Each leg of a light tube stand under a vibrating feeder ends in a plate that passes the load to a levelling foot.
- Leg: 30 mm square tube, 1.5 mm wall, 3 mm outer corner radius. The plate meets its lower end.
- An M12 weld nut to DIN 929, 19 mm across flats and 10 mm high, sits centrally against the plate's underside. A 14.8 mm collar on its upper face centres it in the plate's hole. The foot's screw runs through it and up into the leg.
- Nothing may stand out past the leg's faces, since people walk by.
- Stand and filled feeder weigh 56 kg; on an uneven floor two legs carry it all, about 300 N each, with some vibration.
- 120 a year, for a dry workshop floor.

The plate has to close the tube, hold a nut and let a 12 mm screw through. I cut it to the tube's own outline, 30 mm square with 3 mm corners, so nothing stands out and the seam runs round the edge. The central hole is 15 mm, so that the nut's 14.8 mm collar drops in and centres it. A 13 mm hole would clear the screw, but it is 1.8 mm too small for the collar, which would hold the nut off the plate.

The material is S235, laser cut, 4 mm thick. The nut pushes up 9.5 mm from the axis and the leg's wall starts at 13.5 mm, so the load crosses only 4 mm of plate. Over the 108 mm inside the wall, 300 N gives 300 x 4 / (108 x 4² / 6) = 4 MPa. Beside the nut's flats 5.5 mm of plate remain for its weld.

It is coated with the stand, with the nut's thread plugged.

The model, in build123d:

```python
"""Light stand foot plate."""

from functools import cache
from build123d import *

COLLAR_HOLE = 15  # for the 14.8 collar of an M12 weld nut
FOOT_PLATE_T = 4
LIGHT_TUBE = 30
STAND_R = 3


def flat(w, h, t, r=0.0, holes=()):
    """A plate about the origin, on z = 0, with holes (x, y, diameter)."""
    with BuildSketch() as s:
        RectangleRounded(w, h, r) if r else Rectangle(w, h)
        for x, y, d in holes:
            with Locations((x, y)):
                Circle(d / 2, mode=Mode.SUBTRACT)
    extrude(s.sketch, amount=t)


@cache
def make_light_stand_foot_plate():
    with BuildPart() as p:
        flat(LIGHT_TUBE, LIGHT_TUBE, FOOT_PLATE_T, STAND_R, [(0, 0, COLLAR_HOLE)])
    return p.part


result = make_light_stand_foot_plate()
```
